Please design the bright rose-metal band that hides the joint between a robot's white body and its clear visor. The datum is a point on the body's axis, in the plane of the band's lower edge. That plane tips 4° down towards the front. The joint, 0.8 mm wide, runs parallel to it and starts 18 mm higher.

Body and visor form one continuous tapering surface, supplied as data, but for a 6 mm round on the body's top edge. In a level section through the datum it reaches 202 mm to each side, 200 to the front and 211 to the rear, and it closes in upward by 15 to 18°. The body is split by an upright plane 160 mm behind the axis; the band must lift off with the front part. Loads are knocks from hands and trolleys, daily wiping with disinfectant, and UV-C light from the lamps on the robot's mast, which reaches the band's rear and sides. 100 a year.

The band follows a surface that is neither round nor level, so a rolled strip would not lie on it. I offset the supplied surface and form ABS sheet over a plug of that shape. The 15 to 18° taper releases it from the plug.

It is 20 mm tall, so its upper edge passes the 0.8 mm joint by 1.2 mm. The wall is 2 mm, stiff enough to keep its shape as a closed ring where no tape holds it behind the split.

Its inner face stands 0.6 mm off the body, the thickness of the foam tape that holds it. The tape goes on the front part only, so the ring comes away with it, and no screw heads show.

After trimming above and below, the ring is painted, for which ABS is well suited, and a rose lacquer gives the colour. Bare ABS turns yellow and brittle under UV-C, so the lacquer is a pigmented two-part polyurethane, and covers the trimmed edges too.

The model, in CadQuery:

```python
"""Trim ring. The origin is the datum, but the ring is drawn level: z is square to the plane of its lower edge, and the front is -y."""

import math
import cadquery as cq

FRONT_SPAN, SIDE_SPAN, REAR_SPAN = 20, 14, 3  # degrees off the axes at which the front and side arcs end
WAIST_Z, WAIST = 228, (299, 300, 150)
CROWN_Z, CROWN = 800, (145, 141, 115)
LEAN = 16
RING_Z = 588
RING_TILT = 4
RING_H = 20
RING_T = 2
TAPE_T = 0.6


def sin(degrees):
    return math.sin(math.radians(degrees))


def cos(degrees):
    return math.cos(math.radians(degrees))


def polar(radius, angle, centre=(0, 0)):
    return (centre[0] + radius * cos(angle), centre[1] + radius * sin(angle))


def arcs(outline):
    """The six tangent arcs of an outline: centre, radius, first and last bearing."""
    half, front, corner = outline
    rise_f, rise_s = 1 - cos(FRONT_SPAN), 1 - cos(SIDE_SPAN)
    share = sin(FRONT_SPAN) * sin(SIDE_SPAN) - rise_f * rise_s
    nose = corner + ((half - corner) * sin(SIDE_SPAN) - (front - corner) * rise_s) / share
    side = corner + ((front - corner) * sin(FRONT_SPAN) - (half - corner) * rise_f) / share
    rear = side - (side - half) / cos(REAR_SPAN)
    x, y = (nose - corner) * sin(FRONT_SPAN), (corner - side) * sin(SIDE_SPAN)
    return [((0, nose - front), nose, -90 - FRONT_SPAN, -90 + FRONT_SPAN),
            ((x, y), corner, -90 + FRONT_SPAN, -SIDE_SPAN),
            ((half - side, 0), side, -SIDE_SPAN, REAR_SPAN),
            ((0, (side - rear) * sin(REAR_SPAN)), rear, REAR_SPAN, 180 - REAR_SPAN),
            ((side - half, 0), side, 180 - REAR_SPAN, 180 + SIDE_SPAN),
            ((-x, y), corner, 180 + SIDE_SPAN, 270 - FRONT_SPAN)]


def plan(outline, inset=0, z=0):
    edges = [
        cq.Edge.makeThreePointArc(*[cq.Vector(*polar(r - inset, a, centre), z) for a in (a0, (a0 + a1) / 2, a1)])
        for centre, r, a0, a1 in arcs(outline)
    ]
    return cq.Wire.assembleEdges(edges)


def cone(inset=0):
    """The cone, in the coordinates of the ring's lower edge."""
    wires = [plan(WAIST, inset / cos(LEAN), WAIST_Z), plan(CROWN, inset / cos(LEAN), CROWN_Z)]
    return (
        cq.Workplane(obj=cq.Solid.makeLoft(wires, True))
        .translate((0, 0, -RING_Z))
        .rotate((0, 0, 0), (1, 0, 0), -RING_TILT)
    )


def make_trim_ring():
    slab = cq.Workplane("XY").box(1000, 1000, RING_H, centered=(True, True, False))
    return cone(-TAPE_T - RING_T).intersect(slab).cut(cone(-TAPE_T))


result = make_trim_ring()
```
